Inside a robot's forearm, a hollow shaft takes 8 N m at up to 4,100 rpm from a pulley to a mitre gear. Distances run forward from the pulley's rear face. The pulley has a 25 mm bore and is 26 mm long. A needle bearing without an inner ring, 25 mm bore, follows at 29.5 to 45.5 mm. From there to 667 mm the shaft turns within another tube of 30 mm bore. In front come a 25 x 30 x 17 mm seal ring from 697 mm, a 25 x 37 x 7 mm ball bearing, 4 mm of shims, and the gear, 25 mm bore, from 725 to 745 mm. A hardened 12 mm shaft runs through the middle at 4,300 rpm, held only at −22 and 880 mm. It would whirl near 1,800 rpm, so this part must steady it and keep gear oil out at the front. 800 a year.

The outer tube allows 28 mm, which leaves 1 mm all round. I turn the shaft from precision tube with a 15 mm bore, 752 mm long, and reduce both ends to 25 mm for the pulley, bearings and gear.

The inner shaft needs support well inside the tube. I ream a 16 mm seat that ends 180 mm in from each end for drawn needle bearings, and open the way in to 16.5 mm so the cups slide freely to their seats. The longest free span falls to about 406 mm, and whirling rises to nearly 9,000 rpm. The front mouth takes a third needle bearing, 18 mm outside, and an oil seal.

The rear needle bearing runs straight on the steel, so its track is hardened and ground; hence 16MnCr5. Where the gear's key goes, the wall is only 3.5 mm thick. A normal 25 mm key sinks 4 mm, so I use flat 5 x 3 mm keys sunk 1.9 mm.

The part in CadQuery (millimetres):

```python
"""A5 drive shaft.

z runs forward from the elbow's axis, as in the arm's frame; the pulley's rear face, from which the brief measures, lies at z = -198.
"""

import math
import cadquery as cq

FOREARM_LENGTH = 820
SEAT = 0.01  # interference of a bearing ring: k5 shaft, M6 bore
KEY_FIT = 0.02  # undersize of a keyseat, P9
JIG_POINT = 118
ARM_BACK = -220
CROSS_X = -253
BEVEL_FRONT = 20
BEVEL_BACK = 40
SHIM = 2
HOLLOW_D = 25
BUSH_BEARING = (25, 37, 7)
SLIM_NEEDLES, FRONT_NEEDLES, CUP_FIT = (12, 16, 14), (12, 18, 16), 0.015  # drawn cups, and the undersize of their seats: N6
NEEDLE_SEAT = 180
NEEDLE_DRILL, NEEDLE_WAY = (SLIM_NEEDLES[1] - 0.5, NEEDLE_SEAT + 2), (SLIM_NEEDLES[1] + 0.5, NEEDLE_SEAT - SLIM_NEEDLES[2] - 1, JIG_POINT)  # the cup's free way to its seat, where the drill's point leaves a lead-in
SHAFT_SEAL, SEAL_ROOM = (19, 3), 5.5  # outside and width; from a bore's mouth to the cup behind its seal
A5_TRACK = (30, 17)  # the seals' tracks are hardened and plunge-ground, h11; on the long A5 tube it is a pressed-on ring
CIRCLIP = (23.9, 1.2, 1.3, 31)  # DIN 471: groove, clip, groove's width, outside
KEY, KEY_SUNK, LONG_KEY = (5, 3), 1.9, 16  # DIN 6885-3; the tubes' walls are too thin for a larger key, so their hubs are broached to this one
ARM_PULLEY = (42, 18, 2)  # teeth, their width, the flange's thickness
MOTOR_HUB, DRIVEN_HUB = 20, 6
DRIVEN_LENGTH = sum(ARM_PULLEY[1:]) + DRIVEN_HUB
DRIVEN_X = ARM_BACK + MOTOR_HUB + ARM_PULLEY[2]
A5_TUBE = (28, 15)
A5_APEX = FOREARM_LENGTH + CROSS_X
A5_SHAFT = (DRIVEN_X - 4, A5_APEX - BEVEL_FRONT + 3)  # ends, in the arm's frame


def chamfered(profile):
    """A turned profile of (diameter, z) or (diameter, z, chamfer) corners, as plain (diameter, z) points."""
    points = []
    for k, (d, z, *chamfer_size) in enumerate(profile):
        if not chamfer_size:
            points.append((d, z))
            continue
        for other in (profile[k - 1], profile[(k + 1) % len(profile)]):
            share = chamfer_size[0] / math.hypot((other[0] - d) / 2, other[1] - z)
            points.append((d + (other[0] - d) * share, z + (other[1] - z) * share))
    return points


def keyseat(shaft, middle, length):
    return (
        cq.Workplane("YZ", origin=(shaft / 2 - KEY_SUNK, 0, middle))
        .slot2D(length - KEY_FIT, KEY[0] - KEY_FIT, 90)
        .extrude(KEY_SUNK + 1)
    )


def groove(shaft, face, side, seat=0):
    """The profile of a circlip groove beside a face, in rising z."""
    low, high = sorted((face, face + side * CIRCLIP[2]))
    return (shaft + seat, low), (CIRCLIP[0], low), (CIRCLIP[0], high), (shaft + seat, high)


def seal_mouth(needles):
    """From a bore's mouth, as (diameter, depth): the seal's own seat, and the lead-in to that of a drawn cup."""
    seal = SHAFT_SEAL[0]
    return (seal, 0, 0.3), (seal, SEAL_ROOM - 1.5), (needles[1] + 0.5, SEAL_ROOM - 1.5), (needles[1] - CUP_FIT, SEAL_ROOM - 0.5)


def needle_seat(mouth, inward, *entry):
    """One end of the A5 tube's bore: its entry, the free way for a cup, the reamed seat, and the drill's run-out behind it."""
    (free, far, angle), (drilled, end), reamed = NEEDLE_WAY, NEEDLE_DRILL, SLIM_NEEDLES[1] - CUP_FIT
    lead = (free - reamed) / 2 / math.tan(math.radians(angle / 2))
    steps = (
        *entry,
        (free, entry[-1][1] if entry else 0),
        (free, far),
        (reamed, far + lead),
        (reamed, NEEDLE_SEAT),
        (drilled, NEEDLE_SEAT),
        (drilled, end),
        (A5_TUBE[1], end),
    )
    return tuple((d, mouth + inward * depth, *edge) for d, depth, *edge in steps)


BEVEL_KEY = (BEVEL_FRONT + BEVEL_BACK) / 2 + 1
A5_JOURNAL = A5_APEX - BEVEL_BACK - 2 * SHIM - BUSH_BEARING[2]
A5_SHOULDER = A5_JOURNAL - A5_TRACK[1]
A5_RACE = (DRIVEN_X + DRIVEN_LENGTH + 1, A5_SHAFT[0] + 56)  # hardened and ground for the needles

profile = (
    (HOLLOW_D, A5_SHAFT[0], 0.5),
    *groove(HOLLOW_D, DRIVEN_X, -1),
    *groove(HOLLOW_D, DRIVEN_X + DRIVEN_LENGTH, 1),
    (HOLLOW_D, A5_RACE[1]),
    (A5_TUBE[0], A5_RACE[1] + 3),
    (A5_TUBE[0], A5_SHOULDER, 0.3),
    (HOLLOW_D + SEAT, A5_SHOULDER),
    *groove(HOLLOW_D, A5_APEX - BEVEL_FRONT, 1, SEAT),
    (HOLLOW_D + SEAT, A5_SHAFT[1], 0.5),
    *needle_seat(A5_SHAFT[1], -1, *seal_mouth(FRONT_NEEDLES), (FRONT_NEEDLES[1] - CUP_FIT, SEAL_ROOM + FRONT_NEEDLES[2])),
    *reversed(needle_seat(A5_SHAFT[0], 1)),
)

result = (
    cq.Workplane("XZ")
    .polyline([(d / 2, z) for d, z in chamfered(profile)])
    .close()
    .revolve(360, (0, 0, 0), (0, 1, 0))
    .cut(keyseat(HOLLOW_D, DRIVEN_X + DRIVEN_LENGTH / 2, LONG_KEY))
    .cut(keyseat(HOLLOW_D, A5_APEX - BEVEL_KEY, LONG_KEY))
)
```
